- Separates compressed air from the liquid side of a pump and moves with its rod, 18 mm each way from the middle.
- Datum: rod axis, and the housing's flat rim face.
- Rim: clamped out to radius 99.5 by eight 5/16 inch screws on radius 88.5. The free span starts at radius 76, over rounded edges. The housing has a groove 3 wide and 1 deep at radius 81.
- Centre: clamped between plates 89 mm across with 4 mm rounded edges, on a 12.7 mm stud. The air-side plate has a recess 20 mm across and 1 deep.
- Both clamps close to a 3 mm gap, shared with a separate 1 mm skin that faces the liquid.
- Pressure up to 8.6 bar; about 350 strokes a minute; up to 60 °C; damp, oily air.
- 8,000 a year.

A flat sheet can't do this stroke. From the plate to the rim is about 33.5 mm, and at full stroke the straight line grows to √(33.5² + 18²) = 38 mm. I mould in one round fold, 12 mm high and 44 mm long, so the skin rolls and is never pulled taut. The fold's sides lean enough for the mould to open straight.

The material is a thermoplastic elastomer, injection moulded, since the separate skin keeps the liquid off it. The thickness is an even 2.5 mm. With the 1 mm skin that makes 3.5 mm in a 3 mm gap, so the flat lands are squeezed by 0.5 mm.

Half-round beads on the air side, at radius 81 and 8.5, are 1.5 mm high for recesses 1 mm deep. They seal, and they keep the skin from creeping out of its clamps. The holes are 8.8 mm for the screws and 13 mm for the stud.

The part in CadQuery (millimetres):

```python
"""Diaphragm."""

import math
import cadquery as cq

CLEAR = {"UNC_5_16": 8.8, "UNF_1_2": 13}  # UNF_1_2 is the stud
RIM_R = 99.5
BOLT_R = 88.5
DIAPHRAGM_T = 2.5
RIM_BEAD = 81
HUB_BEAD = 8.5
BEAD_W = 3
RIM_HOLES = [(BOLT_R * math.cos(a), BOLT_R * math.sin(a)) for a in (math.radians(22.5 + 45 * k) for k in range(8))]
MOUTH_R = 76
FOLD_H, FOLD_R = 12, 8  # the fold is still a seventh slack at the ends of the stroke
PLATE_R = 44.5


def fold_points(z):
    """The fold's ends, joints and arc midpoints, as (r, z), in the skin that lies z over the diaphragm's air side."""
    inner, outer = PLATE_R - 2, MOUTH_R
    half = (outer - inner) / 2
    turn = math.asin(half / ((half**2 + FOLD_H**2) / (2 * FOLD_H)))
    small = FOLD_R - z + DIAPHRAGM_T / 2
    rise = [(inner + small * math.sin(a), z + small * (1 - math.cos(a))) for a in (0, turn / 2, turn)]
    fall = [(inner + outer - r, h) for r, h in reversed(rise)]
    return rise + [(inner + half, z + FOLD_H)] + fall


z0 = DIAPHRAGM_T
z1 = 0
bore_r = CLEAR["UNF_1_2"] / 2
bead_r = BEAD_W / 2
lower = fold_points(z1)
upper = fold_points(z0)[::-1]

skin = (
    cq.Workplane("XZ")
    .moveTo(bore_r, z1)
    .lineTo(HUB_BEAD - bead_r, z1)
    .threePointArc((HUB_BEAD, z1 - bead_r), (HUB_BEAD + bead_r, z1))
    .lineTo(*lower[0])
    .threePointArc(lower[1], lower[2])
    .threePointArc(lower[3], lower[4])
    .threePointArc(lower[5], lower[6])
    .lineTo(RIM_BEAD - bead_r, z1)
    .threePointArc((RIM_BEAD, z1 - bead_r), (RIM_BEAD + bead_r, z1))
    .lineTo(RIM_R, z1)
    .lineTo(RIM_R, z0)
    .lineTo(*upper[0])
    .threePointArc(upper[1], upper[2])
    .threePointArc(upper[3], upper[4])
    .threePointArc(upper[5], upper[6])
    .lineTo(bore_r, z0)
    .close()
    .revolve(360, (0, 0, 0), (0, 1, 0))
)

rim_holes = cq.Workplane("XY").pushPoints(RIM_HOLES).circle(CLEAR["UNC_5_16"] / 2).extrude(5, both=True)

result = skin.cut(rim_holes)
```
